- Fixed nut of a vise screw, standing on the floor of the tunnel in which the vise's slide runs.
- Datum: centre of an 18 mm hole through the 22 mm thick floor; forward is towards the jaws.
- Screw: Tr16 x 3 right hand, axis 19 mm above the floor. Closed, its thread starts 42.5 mm forward of the datum. At full opening it ends 12.5 mm forward.
- The slide passes over the nut with a channel 28 mm wide and 33 mm high, its top corners rounded 13 mm.
- An M8 x 20 socket screw comes up 20 mm behind the datum and stands 9.5 mm above the floor.
- Pull: 13.3 kN forward along the screw.
- The floor's highly stressed front root lies 51 mm forward; keep pressure away from it.
- The screw must be able to aim the nut before it is bolted down.
- Greased, some filings. 4,000 a year.

The pull acts 19 mm above the floor, so it shears the fixing and also tips the nut forward. A 17.8 mm spigot, 8 mm long, takes the shear and lets the nut swivel until the screw has aimed it.

The M8 screw resists the tipping. The front 18 mm of the sole are relieved 0.5 mm to keep pressure off the floor's root. That leaves a 40 mm lever to the bolt, which then carries at least 13.3 kN x 23 / 40 = 7.6 kN. Where the 9.5 mm foot leaves the barrel this bends it to about 170 MPa, too near the strength of common grey iron, so I cast the nut in ductile iron.

Barrel and foot are 24 mm wide, 2 mm clear of the channel on each side. The thread is 40 mm long, 2.5 diameters, and starts 38 mm forward of the datum; about 25 mm stays engaged at full opening. The last 10 mm of barrel are bored clear and only stiffen the foot. Sole and spigot are milled, then the bores are drilled and tapped from them.

The model, in CadQuery:

```python
"""Nut."""

import cadquery as cq

DRAFT = 1
STOCK = 2
FLOOR_Z = 22
PLAY = 0.2
AXIS_Z = 41
THREAD_D = 16
NUT_D = 24
NUT_L = 50
NUT_FOOT_L = 67
NUT_FOOT_T = 9.5
NUT_BOLT_AT = 58
NUT_THREAD_L, NUT_MOUTH = 40, THREAD_D + 1  # behind the thread the barrel is bored clear, and only stiffens the foot
TOE_AT, TOE_RELIEF = 18, 0.5  # the sole is relieved in front, so that the nut bears well behind the floor's front root
NUT_DROP = AXIS_Z - FLOOR_Z
SPIGOT_AT, SPIGOT_L, SPIGOT_HOLE = 38, 8, 18  # the spigot takes the screw's pull into the tunnel's floor
SPIGOT_D = SPIGOT_HOLE - PLAY
M8 = 8


def drafted(outline, width):
    """The near half of a cast feature: its side outline, drawn out from the parting with draft."""
    return outline.extrude(width / 2, taper=DRAFT)


def nut_body():
    """The thread's axis is X, from the front face."""
    sole = -NUT_DROP - STOCK
    foot_top = NUT_FOOT_T - NUT_DROP
    side = (
        cq.Workplane("XZ")
        .moveTo(0, NUT_D)
        .lineTo(0, sole)
        .lineTo(NUT_FOOT_L, sole)
        .lineTo(NUT_FOOT_L, foot_top)
        .lineTo(NUT_L + 2, foot_top)
        .tangentArcPoint((NUT_L, foot_top + 2), relative=False)
        .lineTo(NUT_L, NUT_D)
        .close()
    )
    return (
        cq.Workplane("YZ")
        .moveTo(-NUT_D / 2, -NUT_DROP)
        .lineTo(NUT_D / 2, -NUT_DROP)
        .lineTo(NUT_D / 2, 0)
        .threePointArc((0, NUT_D / 2), (-NUT_D / 2, 0))
        .close()
        .extrude(NUT_FOOT_L)
        .intersect(drafted(side, 2 * NUT_D))
        .mirror("XZ", union=True)
    )


spigot = (
    cq.Workplane("XY", origin=(SPIGOT_AT, 0, -NUT_DROP))
    .circle(SPIGOT_D / 2)
    .extrude(-SPIGOT_L)
)
toe = (
    cq.Workplane("XY", origin=(TOE_AT - NUT_L, 0, TOE_RELIEF - NUT_DROP - STOCK))
    .box(NUT_L, 2 * NUT_D, STOCK, centered=(False, True, False))
)
mouth = (
    cq.Workplane("YZ", origin=(NUT_THREAD_L, 0, 0))
    .circle(NUT_MOUTH / 2)
    .extrude(NUT_FOOT_L - NUT_THREAD_L)
)
front = cq.Workplane(cq.Plane(origin=(0, 0, 0), xDir=(0, 1, 0), normal=(-1, 0, 0)))

nut = nut_body().union(spigot).cut(toe)
nut = nut.copyWorkplane(front).cskHole(THREAD_D, NUT_MOUTH, 90)
nut = nut.cut(mouth)
nut = nut.copyWorkplane(cq.Workplane("XY", origin=(NUT_BOLT_AT, 0, 0))).hole(M8)

result = nut
```
